Each drive sprocket of a tracked robot is carried by its motor on the inside and by a short stub axle on the outside. Hold that stub axle.

From the sprocket's centre, x rearward and z up, in mm: three 8 mm standoffs, tapped M5, end in one plane at (-63.5,8), (-65,-23) and (-26,7.5). The stub axle has an 11 mm flange, nominally in the same plane, and is tapped M5. It takes its place from the sprocket's bearing and may lie up to 0.8 mm off centre. It must be clamped where it lies, or the motor shaft is bent.

The load is 100 N, in the direction of the track's pull, acting 9 mm inboard of your inner face. The track passes round the centre with its inner face at a radius of 15. Two per robot, 600 a year, used on dry, dusty ground.

The stub axle must float before it is clamped, so the hole is 7 mm for an M5 screw. That gives 1 mm every way, more than the 0.8 asked, and the 11 mm flange still covers it. The standoffs get ordinary 5.5 mm holes.

The part is a flat plate of 2 mm S235, laser-cut and powder coated. Its nose has a 12 mm radius, 3 mm inside the track, and it widens forward to the standoffs. A tapered window lightens it.

The overhang bends the plate. To the middle of its thickness the lever is 9 + 1 = 10 mm: 100 N x 10 mm = 1000 N mm. Across the hole 24 - 7 = 17 mm of width remains, with a modulus of 17 x 2² / 6 = 11.3 mm³, so the stress is 88 MPa. The standoff 27 mm from the axle supports the nose close to the load. Its hole leaves only about 2 mm to the upper edge. The lowest hole leaves least, about 1.7 mm to the front edge.

CAD program (OpenSCAD, mm):

```openscad
// Rear bracket, drawn flat: x rearward, y up (the brief's z). The sprocket's centre is at (224, 63.5), not at the origin.

$fn = 96;

PLATE = 2;
CLEAR_5 = 5.5;  // ISO 273 medium
SPROCKET = [224, 63.5];
REAR_POSTS = [[160.5, 71.5], [159, 40.5], [198, 71]];
BRACKET_TIP = 12;
BRACKET_CORNER = 3;
STUB_HOLE = 7;  // the stub axle takes its place from the sprocket's bearing, and is tightened last
REAR_BRACKET = [[155, 76.5], [154.5, 34.5]];
REAR_WINDOW = [[169.5, 65], [169.5, 48.5], [222, 63.8]];
window_radii = [2, 2, 2.3];
eps = 0.01;

function unit(v) = v / norm(v);

// The centre of a circle that touches both sides of the corner p, between its neighbours a and b.
function corner_centre(p, a, b, radius) =
    let (u = unit(a - p), v = unit(b - p))
    p + radius * (u + v) / abs(cross(u, v));

module outline() {
    offset(r = BRACKET_CORNER) offset(delta = -BRACKET_CORNER)
        hull() {
            polygon([REAR_BRACKET[0], REAR_BRACKET[1], SPROCKET]);
            translate(SPROCKET) circle(BRACKET_TIP);
        }
}

module window() {
    hull()
        for (i = [0:2])
            translate(corner_centre(REAR_WINDOW[i], REAR_WINDOW[(i + 1) % 3], REAR_WINDOW[(i + 2) % 3], window_radii[i]))
                circle(window_radii[i]);
}

module hole(diameter) {
    translate([0, 0, -eps]) cylinder(d = diameter, h = PLATE + 2 * eps);
}

module bracket() {
    difference() {
        linear_extrude(PLATE) outline();
        translate([0, 0, -eps]) linear_extrude(PLATE + 2 * eps) window();
        translate(SPROCKET) hole(STUB_HOLE);
        for (post = REAR_POSTS)
            translate(post) hole(CLEAR_5);
    }
}

bracket();
```
